- Holds a small gearmotor, shaft down, over the bed of a lapping machine, and covers the pinion on that shaft. The motor raises and lowers the ring gear.
- Datum: the motor's axis and the bed's top face.
- Motor: 90 x 90 mm face at height 62, four M6 screws on a 104 mm circle at 45°, 15 mm shaft. It gives 20 N m.
- Pinion: 156 mm over its tips, with its teeth at heights 23 to 43 and a 36 mm hub under them, down to height 9. It is fitted from below, before the stool goes on the bed. Its M6 set screw, at height 16, faces away from the mesh and must be reached in place.
- It meshes with a gear of 96 mm tip diameter, 44 high, whose axis is 120 mm away.
- The bed offers two M8 threads 92 mm to either side of the motor's axis, square to the line between the gears, and ends in an arc of 102 mm radius behind the motor.
- Sixty a year.

The two gears keep their mesh only if the motor stands square to the bed. Foot and motor face are therefore milled on one solid block of S235, with no weld to pull it out of true, and at 60 a year no pattern is needed.

- The block is a horseshoe in plan. Its room has a radius of 82 mm, 4 mm more than the pinion's, and is 50 mm high, 7 mm above it.
- It is open only toward the mating gear. The block ends 48 mm from the motor's axis, in plan 24 mm short of that gear's teeth, and the pinion reaches out between the walls.
- The walls are 20 mm thick. The 9 mm holes for the two long M8 screws run down through them with 5.5 mm of steel on either side.
- The 12 mm top takes the motor's M6 threads, and a 42 mm opening passes the shaft.
- An 8 mm hole in the back, at height 16, admits the key for the pinion's set screw.

The model, in OpenSCAD:

```openscad
// Motor stool. It covers the motor's pinion, and is open only toward the mating gear, on +X.

$fn = 96;

STOOL_H = 62;
STOOL_T = 12;
STOOL_SPAN = 164;
STOOL_R = 102;
STOOL_MOUTH = 48;
LIFT_PINION_H = 9;
SET_SCREW_H = 7;
M8_CLEARANCE = 9;
ROOM_FILLET = 3;
LEFT = 180;

ROUND_FN = 192;  // facets of the large walls
eps = 0.01;

function polar(r, angle) = [r * cos(angle), r * sin(angle)];
function circle_of(r, count, first = 0) =
    [for (k = [0 : count - 1]) polar(r, first + 360 * k / count)];

STOOL_SCREWS = [[0, -92], [0, 92]];
LIFT_MOTOR_SCREWS = circle_of(52, 4, 45);

room = STOOL_H - STOOL_T;

module drill(d, z0, z1, at = [[0, 0]]) {
    for (p = at)
        translate([p[0], p[1], z0 - eps])
            cylinder(d = d, h = z1 - z0 + 2 * eps);
}

// Half round on the left, square at the mouth
module outline(r) {
    steps = ROUND_FN / 2;
    polygon(concat(
        [for (k = [0 : steps]) polar(r, 90 + 180 * k / steps)],
        [[STOOL_MOUTH, -r], [STOOL_MOUTH, r]]
    ));
}

// Round disc with a filleted top edge
module room_end(r) {
    rotate_extrude($fn = ROUND_FN)
        hull() {
            translate([0, -eps])
                square([r, eps]);
            translate([0, room - ROOM_FILLET])
                square([r - ROOM_FILLET, ROOM_FILLET]);
            translate([r - ROOM_FILLET, room - ROOM_FILLET])
                circle(ROOM_FILLET, $fn = 96);
        }
}

// The room runs out through the mouth
module stool_room() {
    hull()
        for (x = [0, STOOL_MOUTH + 1])
            translate([x, 0, 0])
                room_end(STOOL_SPAN / 2);
}

difference() {
    linear_extrude(STOOL_H)
        outline(STOOL_R);
    stool_room();

    // for the set screw's key
    rotate([0, 0, LEFT])
        translate([0, 0, LIFT_PINION_H + SET_SCREW_H])
            rotate([90, 0, 90])
                drill(8, 0, STOOL_R);

    drill(42, 0, STOOL_H);
    drill(M8_CLEARANCE, 0, STOOL_H, STOOL_SCREWS);
    drill(6, STOOL_H - STOOL_T, STOOL_H, LIFT_MOTOR_SCREWS);
}
```
